We need the cabinet's face for a benchtop vacuum oven; it carries door and control panel. x runs from the cabinet's left, z from the bench; its front is y 0.

- Base pan: front rim behind the face, z 15 to 37.
- Covers: inner faces at x 1, x 719 and z 532.
- Chamber, centred on x 430, z 270: its 443 × 373 flange, corner radius 39, is pushed through from behind. Its walls, 421 × 351 and up to 250 °C hot, stay there and must not touch.
- Control panel: M5 at x 28.5 and 116.5, z 26.5 and 520.5. Its works fill x 26–123, z 75–444.
- Hinges: M5 at x 661, 680, 699, z 49 and 503. The open door, 12.5 kg, pulls the upper one forward with 63 N; a gusset, welded to the right rim and the base pan, ties the face back against it.
- Door keeper: M8 at 174/287. A chamber tie, M6 at 190.5/302, takes its pull.
- Partition: M4 at 135/90 and 135/470.

Yearly number: 1,200.

A flat face with two large openings would be limp, so I fold it from 2 mm DC01 with rims 18 mm deep at the top and both sides. The lower edge has no rim, because the base pan's stands right behind it and is spot-welded to it. The sheet is laser-cut, which places hinges, keeper and panel in one setting, and is powder-coated with the welded frame.

The chamber's opening is 447 × 377 with corners of R41. That leaves 2 mm round the flange as it is pushed through, and 13 mm round the hot walls afterwards.

The control panel's opening, 111 × 445, clears the works on the panel and lets a hand reach the parts behind. Between the openings stays a web 79.5 mm wide for the keeper, and to the right of the chamber one of 65.5 mm, above and below which the hinges' screws sit.

The tie's hole is Ø8 for an M6 thread, so that the chamber can be set before its nut is tightened.

The part in CadQuery (millimetres):

```python
"""Front frame. The cabinet's face, spot-welded to the base; the chamber's mouth passes it without touching."""

import cadquery as cq

WIDTH = 720
TOP = 533
FOOT_H = 15
SHELL_T = 1
SKIRT = FOOT_H - SHELL_T
BASE_T = 2
DECK = FOOT_H + BASE_T
FRAME_T, FRAME_RIM = 2, 18
BAY_X, BAY_Z = (16, 127), (50, 495)  # opening behind the control panel
PARTITION_X = 143
PARTITION_STUDS = [(PARTITION_X - 8, z) for z in (90, 470)]
MID_X, MID_Z = 430, 270  # axis of chamber, door and window
CHAMBER_W = 415
CHAMBER_H = 345
CHAMBER_R = 25
WALL = 3
LIP_W = 14
LIP_PLAY = 2
OUT_W = CHAMBER_W + 2 * WALL
BRACE_H = 25
CORE_W = OUT_W + 2 * BRACE_H
DOOR_H = 510
PIVOT_X = 707
DOOR_TOP, DOOR_BOTTOM = MID_Z + DOOR_H / 2, MID_Z - DOOR_H / 2
HINGE_HOLES, HINGE_DROP = (-46, -27, -8), 24
BUSH_LIP = 1
DOOR_SHIM = (8.1, 14, 1)
HINGE_GAP = BUSH_LIP + DOOR_SHIM[2]
UPPER_HINGE_Z, LOWER_HINGE_Z = DOOR_TOP + HINGE_GAP, DOOR_BOTTOM - HINGE_GAP
LOWER_HINGE_RISE = 12  # its leg is longer, to clear the base's rim
HINGE_ROWS = (UPPER_HINGE_Z - HINGE_DROP, LOWER_HINGE_Z + HINGE_DROP + LOWER_HINGE_RISE)
HINGE_SCREWS = [(PIVOT_X + x, z) for z in HINGE_ROWS for x in HINGE_HOLES]
LATCH_X = 174
LATCH_Z = 267
KEEPER_R = 20
KEEPER_Z = LATCH_Z + KEEPER_R
TIE_AF = 8
TIE_RISE = 15
TIE_HOLE = 8  # room to set the chamber
TIE_X, TIE_Z = MID_X - (CORE_W + TIE_AF) / 2, KEEPER_Z + TIE_RISE
PANEL_X = (3, 142)
PANEL_MID = sum(PANEL_X) / 2
PANEL_SCREWS = [(PANEL_MID + side * 44, z) for z in (SKIRT + 12.5, TOP - 12.5) for side in (-1, 1)]
CLEAR = {3: 3.4, 4: 4.5, 5: 5.5, 6: 6.6, 8: 9}
CLINCH = {4: (5.4, 7.9, 2), 5: (6.4, 8.7, 2), 6: (8.7, 11, 4)}
RIGHT = (1, 0, 0)
LEFT = (-1, 0, 0)
BACK = (0, 1, 0)
DOWN = (0, 0, -1)


def flange(start, inward, length, height, t):
    """A square flange with its bend, rising to the back along the outside corner of a sheet that lies inward.

    It runs from start along BACK x inward.
    """
    along = cq.Vector(BACK).cross(cq.Vector(inward))
    return (
        cq.Workplane(cq.Plane(origin=start, xDir=BACK, normal=along))
        .moveTo(0, 3 * t)
        .lineTo(0, 2 * t)
        .tangentArcPoint((2 * t, 0), relative=False)
        .lineTo(height, 0)
        .lineTo(height, t)
        .lineTo(2 * t, t)
        .tangentArcPoint((t, 2 * t), relative=False)
        .lineTo(t, 3 * t)
        .close()
        .extrude(length)
    )


def opening(x, z, width, height, r):
    """A cutter for a round-cornered opening in the face, centred on x, z."""
    return (
        cq.Workplane("XZ", origin=(x, 0, z))
        .rect(width, height)
        .extrude(-FRAME_T)
        .edges("|Y")
        .fillet(r)
    )


left, right, top, bend = SHELL_T, WIDTH - SHELL_T, TOP - SHELL_T, 2 * FRAME_T
frame = (
    cq.Workplane("XZ", origin=(left + bend, 0, FOOT_H))
    .rect(right - left - 2 * bend, top - bend - FOOT_H, centered=False)
    .extrude(-FRAME_T)
    .union(flange((right - bend, 0, top), DOWN, right - left - 2 * bend, FRAME_RIM, FRAME_T))
    .union(flange((left, 0, top - bend), RIGHT, top - bend - DECK, FRAME_RIM, FRAME_T))
    .union(flange((right, 0, DECK), LEFT, top - bend - DECK, FRAME_RIM, FRAME_T))
)

# The chamber's section, grown all round
beyond = LIP_W + LIP_PLAY
frame = frame.cut(
    opening(MID_X, MID_Z, CHAMBER_W + 2 * beyond, CHAMBER_H + 2 * beyond, CHAMBER_R + beyond)
).cut(
    opening(sum(BAY_X) / 2, sum(BAY_Z) / 2, BAY_X[1] - BAY_X[0], BAY_Z[1] - BAY_Z[0], 6)
)

for points, diameter in (
    (PANEL_SCREWS[2:], CLINCH[5][0]),
    (PARTITION_STUDS, 4),
    (HINGE_SCREWS + PANEL_SCREWS[:2], CLEAR[5]),
    ([(LATCH_X, KEEPER_Z)], CLEAR[8]),
    ([(TIE_X, TIE_Z)], TIE_HOLE),
):
    frame = frame.cut(cq.Workplane("XZ").pushPoints(points).circle(diameter / 2).extrude(-FRAME_T))

result = frame
```
